The connector box of a robot's base is closed by a flat steel panel, and the joint must keep out water jets and dust.

- The box's end face is about 188 × 116 mm. Its opening is 158 × 86 mm with 10 mm corner radii, centred on the face.
- The panel is 180 × 112 mm with 6 mm corner radii, on the same centre.
- Six M5 screws pass through the joint at (±84, ±50) and (0, ±50) mm from that centre.
- Screwed down, the panel stands 0.8 mm off the box.
- Oil mist and wet cleaning; the panel comes off for service.
- 400 a year.

This joint needs a flat seal that fills 0.8 mm and survives oil. I take NBR sheet 1 mm thick, so closing the panel squeezes it by 20 %. Cutting from sheet suits a flat frame, and 400 a year would not repay a moulded seal.

The outline follows the panel and the window follows the box opening. This leaves a band 11 mm wide at the sides and 13 mm at top and bottom, with nothing hanging into the opening.

The six holes are 5.5 mm, to clear M5. The middle screws leave 4.25 mm of rubber between hole and window, so water that creeps down a screw still meets a seal. Towards the outside 3.25 mm remains. The screws also hold the frame in place, so it needs no groove.

The part in CadQuery (millimetres):

```python
"""Panel gasket, uncompressed, where it sits on the robot's base: x points out of the box, z up, and the centre of the box's end face is at (325, 0, 58)."""

import cadquery as cq

CLEAR = {3: 3.4, 4: 4.5, 5: 5.5, 6: 6.6, 8: 9, 10: 11, 12: 13.5, 16: 17.5}
GASKET = 1

BOX_END = 325
BOX_HALF = 94
BOX_H = 116
BOX_WALL = 15
PANEL = (180, 112)
PANEL_SPOTS = [(84, 50), (-84, 50), (-84, -50), (84, -50), (0, 50), (0, -50)]

face = cq.Workplane("YZ", origin=(BOX_END, 0, BOX_H / 2))

opening = (
    face.rect(2 * (BOX_HALF - BOX_WALL), BOX_H - 2 * BOX_WALL)
    .extrude(GASKET)
    .edges("|X")
    .fillet(10)
)
holes = face.pushPoints(PANEL_SPOTS).circle(CLEAR[5] / 2).extrude(GASKET)

result = (
    face.rect(*PANEL)
    .extrude(GASKET)
    .edges("|X")
    .fillet(6)
    .cut(opening)
    .cut(holes)
)
```
